Needed: the output shaft of an orbital motor, which is also its rotary valve. Heights count from its inner end.

- Housing bore Ø30, supporting up to 47.8. Port A opens at 37.5, port B at 11.5. Five windows, 5 wide and 7 long, at 24.5 and 72° pitch, must each meet A and B in turn four times a revolution, never both at once.
- Thrust bearing 17 × 30 × 2 against a face at 49; its race, bore 18, ends at 53.75.
- Seals run on Ø17 up to 67.8. Leakage behind them must return through the shaft.
- Hub: Ø16, from 68.8 to 96.8; key 5 × 5 × 16, 3 deep; M6 end screw.
- Drive from behind: a shaft with twelve crowned teeth, module 1, 25°, tip Ø14, tilted 2.6°, centred at 35.5. Its nose reaches 42.8. For the timing, one of its teeth, the key and the middle of a land between A and B lie in line.
- 21 N·m; 1,600 N sideways at 82.8; 800 N endways.
- 3,000 a year.

One piece for valve and shaft keeps the timing free of any joint between them. I turn it from 20MnCr5, case-harden it for the valve lands and seal journal, and grind it. The keyway is cut first and indexes the slots and spline.

Two ring grooves, 7 wide and down to Ø24, each feed four slots 6.5 wide. The eight slots sit at 45°, which leaves lands of 19.9° against windows of 19.2°: 0.4° of overlap a side. Outside each groove, at least 6.8 of land runs in the bore and seals it.

The Ø15 hollow leaves 4.5 of wall under the grooves. The blind spline ends in 3.2 of chip room for the broach. A Ø5 well and a Ø1.5 cross hole inside the race bring the seal's leakage back.

At the undercut beside the thrust face, Ø16.4, the side load bends with 1,600 × 33.8 = 54 N·m, or 126 N/mm².

The model, in CadQuery:

```python
"""Output shaft."""

from math import acos, cos, degrees, hypot, radians, sin, tan
import cadquery as cq

EDGE = 0.3
MOUTH = 0.2
LOBES = 5
BORE_D = 30
SPOOL_PLAY = 0.03
SPOOL_L = 49
SPOOL_D = BORE_D - SPOOL_PLAY
RING_D, RING_W, RING_Z = 24, 7, (37.5, 11.5)  # ring grooves of ports A and B
SLOT_W, SLOT_OVERRUN, SLOT_FILLET = 6.5, 2.25, 0.5  # 0.4 degrees of overlap a side
SLOT_STEP = 180 / (LOBES - 1)
WINDOW_Z = sum(RING_Z) / 2
MODULE, TEETH, PRESSURE_ANGLE = 1, 12, 25
BACKLASH = 0.16
BASE_R = MODULE * TEETH / 2 * cos(radians(PRESSURE_ANGLE))
SPLINE_MINOR, SPLINE_MAJOR = 11, 14.5  # the inner splines
JOURNAL_D, JOURNAL_END, LEAD_IN, SHAFT_D, SHAFT_L, SHAFT_EDGE = 17, 67.8, 1, 16, 96.8, 0.4
RELIEF_R, RELIEF_H, RELIEF_L = 0.8, 0.3, 2.5  # undercut DIN 509 E at the thrust shoulder
HOLLOW_D, SPLINE_Z, FLOOR_Z = 15, (31, 40), 43.2
BLEED_D, BLEED_Z, WELL_D, WELL_Z = 1.5, 53, 5, 54  # a cross hole inside the race and a well on the axis join the seal's room to the hollow
KEY_W, KEY_L, KEY_Z, KEYWAY_DEPTH, KEY_GRIP = 5, 16, 84, 3, 0.03  # keyway P9
END_MOUTH = 8
END_THREAD = 12  # M6
M6 = (6, 1, 5)


def polar(r, angle):
    return r * cos(radians(angle)), r * sin(radians(angle))


def radial(r, angle, z):
    """A place on a cylinder, with its z axis pointing outward and its x axis along the motor."""
    return cq.Plane(origin=(*polar(r, angle), z), xDir=(0, 0, 1), normal=(*polar(1, angle), 0))


def turned(outline):
    """The solid of revolution of a list of (radius, z)."""
    return cq.Workplane("XZ").polyline(outline).close().revolve(360, (0, 0), (0, 1))


def drilled(d, depth, point=140):
    """A hole up +z from the rear, with the drill's point."""
    return turned([(0, 0), (d / 2, 0), (d / 2, depth), (0, depth + d / 2 / tan(radians(point / 2)))])


def tap_depth(thread, length):
    """The tap's lead goes two pitches past the full thread."""
    return length + 2 * thread[1]


def drill_depth(thread, length):
    return tap_depth(thread, length) + 1.5 * thread[1]


def tapped(thread, length):
    """A blind tapped hole down -z, with a chamfered mouth."""
    r, core, end, depth = thread[0] / 2, thread[2] / 2, tap_depth(thread, length), drill_depth(thread, length)
    return turned([(0, 0), (r + MOUTH, 0), (r, -MOUTH), (r, -end), (core, -end), (core, -depth), (0, -depth - core / tan(radians(70)))])


def half_tooth(r, extra):
    """Half the angle that an involute tooth spans at radius r, if it is thicker by extra on the pitch circle."""
    alpha, at_r = radians(PRESSURE_ANGLE), acos(min(1, BASE_R / r))
    return 90 / TEETH + degrees(extra / (MODULE * TEETH) + tan(alpha) - alpha - tan(at_r) + at_r)


def spline_outline(points=3):
    """The flanks of an inner spline, with a gap on +x."""
    radii = [(SPLINE_MINOR + (SPLINE_MAJOR - SPLINE_MINOR) * i / (points - 1)) / 2 for i in range(points)]
    return [[polar(r, 360 / TEETH * i + side * half_tooth(r, BACKLASH)) for r in radii[::-side]] for i in range(TEETH) for side in (-1, 1)]


def spline_section():
    flanks = spline_outline()
    section = cq.Workplane("XY").moveTo(*flanks[0][0])
    for flank, following in zip(flanks, flanks[1:] + flanks[:1]):
        section = section.threePointArc(flank[1], flank[2]).radiusArc(following[0], -hypot(*flank[2]))
    return section.close()


def valve_slot(start, end, angle):
    return (
        cq.Workplane(radial(RING_D / 2, 0, 0))
        .center((start + end) / 2, 0)
        .slot2D(abs(end - start) + SLOT_W, SLOT_W)
        .extrude(BORE_D - RING_D)
        .faces("<X").edges().fillet(SLOT_FILLET)
        .rotate((0, 0, 0), (0, 0, 1), angle)
    )


def relief_outline():
    neck = JOURNAL_D / 2 - RELIEF_H
    return [(neck, SPOOL_L), (neck, SPOOL_L + RELIEF_L - RELIEF_H / tan(radians(15))), (JOURNAL_D / 2, SPOOL_L + RELIEF_L)]


shaft = turned([(0, 0), (SPOOL_D / 2 - EDGE, 0), (SPOOL_D / 2, EDGE), (SPOOL_D / 2, SPOOL_L - EDGE), (SPOOL_D / 2 - EDGE, SPOOL_L),
                *relief_outline(), (JOURNAL_D / 2, JOURNAL_END), (SHAFT_D / 2, JOURNAL_END + LEAD_IN),
                (SHAFT_D / 2, SHAFT_L - SHAFT_EDGE), (SHAFT_D / 2 - SHAFT_EDGE, SHAFT_L), (0, SHAFT_L)])
shaft = shaft.edges(cq.selectors.BoxSelector(
    (-JOURNAL_D / 2, -JOURNAL_D / 2, SPOOL_L - 0.1), (JOURNAL_D / 2, JOURNAL_D / 2, SPOOL_L + 0.1), boundingbox=True
)).fillet(RELIEF_R)

# Ring grooves, and four slots from each that reach past the windows
for z, side in zip(RING_Z, (1, -1)):
    shaft = shaft.cut(cq.Workplane("XY", origin=(0, 0, z)).circle(BORE_D / 2).circle(RING_D / 2).extrude(RING_W / 2, both=True))
    for i in range(LOBES - 1):
        shaft = shaft.cut(valve_slot(z, WINDOW_Z - side * SLOT_OVERRUN, SLOT_STEP * (2 * i + side / 2)))

# The hollow, with the spline and its chip room
shaft = (
    shaft.cut(drilled(HOLLOW_D, SPLINE_Z[0]))
    .cut(drilled(WELL_D, WELL_Z))
    .cut(spline_section().extrude(SPLINE_Z[1]))
    .cut(cq.Workplane("XY", origin=(0, 0, SPLINE_Z[1])).circle(HOLLOW_D / 2).extrude(FLOOR_Z - SPLINE_Z[1]))
)

shaft = shaft.cut(cq.Workplane(radial(JOURNAL_D / 2, 270, BLEED_Z)).circle(BLEED_D / 2).extrude(-JOURNAL_D / 2))
shaft = shaft.cut(cq.Workplane(radial(SHAFT_D / 2, 270, KEY_Z)).slot2D(KEY_L, KEY_W - KEY_GRIP).extrude(-KEYWAY_DEPTH))

end_mouth = turned([(0, 0), (END_MOUTH / 2, 0), (0, -END_MOUTH / 2 / tan(radians(30)))])
shaft = shaft.cut(tapped(M6, END_THREAD).translate((0, 0, SHAFT_L))).cut(end_mouth.translate((0, 0, SHAFT_L)))

result = shaft
```
